A lawn tractor's seat needs a base that hinges up at the front, rests on springs at the back and lets the seat slide by 80 mm. The datum is the hinge axis. Two bracket legs have their outer faces 130 mm from the middle, each with a pivot screw whose 12 mm shoulder is 5.4 mm long. Two spring caps, 44 mm across, have their tops 85 mm above the axis; they are centred 250 mm behind it and 102 mm to each side. The base rises rearward at 14°.

The seat's pan lies on top. It carries two more such screws, 66 mm off the middle, and an M8 clamping knob on the middle line. In the foremost position the screws are 17 mm ahead of the axis and the knob 101 mm behind it, measured along the slope. The driver puts 1,000 N on the seat. Outdoor use, 20,000 a year.

A single stamping in 5 mm S235 can be hinge, spring seat and slide. Two ears are folded down at the front, with their inner faces 130.2 mm from the middle, so each has 0.2 mm of play on its bracket. Their 12.3 mm holes turn on the screws' shoulders.

Between hinge and springs the plate spans about 242 mm along the slope. With 1,000 N in the middle it sees 60 N·m. The knob's slot leaves 241 mm of width there: 241 × 5²/6 = 1,004 mm³, so 60 MPa, well below the steel's 235 MPa.

Two slots, 12.3 mm wide, guide the pan's screws, and their ends stop the seat after 80 mm. The screws' shoulders are 0.4 mm longer than the plate is thick, so the seat slides once the knob is slack. The knob has a third slot, 9 mm wide. The plate runs on to 287 mm behind the hinge and so covers the caps. It is powder coated.

The part in OpenSCAD (millimetres):

```openscad
/*
Seat plate. It hinges on the brackets and lies on the springs; the ends of its slots stop the sliding seat.
x runs forward and z up; the hinge axis lies at x = 150, z = 735.
*/

$fn = 96;

SIDES = [-1, 1];  // right, left
ARM_T = 5;
M8 = 9;
PIVOT_HOLE = 12.3;
PLAY = 0.2;
SEAT_PIVOT = [150, 735];
SEAT_EAR_Y = 130;
SEAT_TILT = 14;
// the seat slides back on two guide screws, and a knob clamps it
SEAT_SLIDE = 80;
SEAT_GUIDES = [for (s = SIDES) [8, s * 66]];
SEAT_KNOB = [-110, 0];
PAN = [165, 0, 759];

t = ARM_T;
y = SEAT_EAR_Y + PLAY - ARM_T;

// A slot along x, centred, with its length over the round ends
module slot(length, d) {
    hull()
        for (s = SIDES)
            translate([s * (length - d) / 2, 0])
                circle(d = d);
}

module plate_outline() {
    hull() {
        for (s = SIDES)
            translate([-296 + 20, s * (y - 20)])
                circle(r = 20);
        translate([0, -y])
            square([22, 2 * y]);
    }
    hull() {
        for (s = SIDES)
            translate([34 - 4, s * (y - 10 - 4)])
                circle(r = 4);
        translate([0, 10 - y])
            square([22, 2 * (y - 10)]);
    }
}

// The plate, flat in the pan's own frame, with its slots
module plate() {
    linear_extrude(t)
        difference() {
            plate_outline();
            for (p = SEAT_GUIDES)
                translate([p[0] - SEAT_SLIDE / 2, p[1]])
                    slot(SEAT_SLIDE - 0.3 + PIVOT_HOLE, PIVOT_HOLE);
            translate([SEAT_KNOB[0] - SEAT_SLIDE / 2, SEAT_KNOB[1]])
                slot(SEAT_SLIDE + M8, M8);
        }
}

// Section of the folded sheet, around the axis of the bend; it reaches 1 mm into the plate
module bend() {
    intersection() {
        difference() {
            circle(r = 2 * t);
            circle(r = t);
        }
        translate([-2 * t, 0])
            square(2 * t);
    }
    translate([-2 * t, -37])
        square([t, 37]);
    translate([0, t])
        square([1, t]);
}

// Side view of the ear and its bend
module ear_outline() {
    hull() {
        offset(r = 14) offset(delta = -14)
            polygon([[22, -t], [-38, -t], [-26, -t - 36], [10, -t - 36]]);
        translate([-38, -t])
            square([60, 2 * t + 1]);
    }
}

// The ears, folded down at both sides
module ear() {
    intersection() {
        translate([-39, -y, -t])
            rotate([90, 0, 90])
                linear_extrude(62)
                    bend();
        rotate([90, 0, 0])
            linear_extrude(y + 2 * t + 1)
                ear_outline();
    }
}

// Tilted into place, and drilled for the hinge
difference() {
    translate(PAN)
        rotate([0, SEAT_TILT, 0])
            union() {
                plate();
                ear();
                mirror([0, 1, 0]) ear();
            }
    translate([SEAT_PIVOT[0], 0, SEAT_PIVOT[1]])
        rotate([90, 0, 0])
            cylinder(d = PIVOT_HOLE, h = 2 * (SEAT_EAR_Y + 12), center = true);
}
```
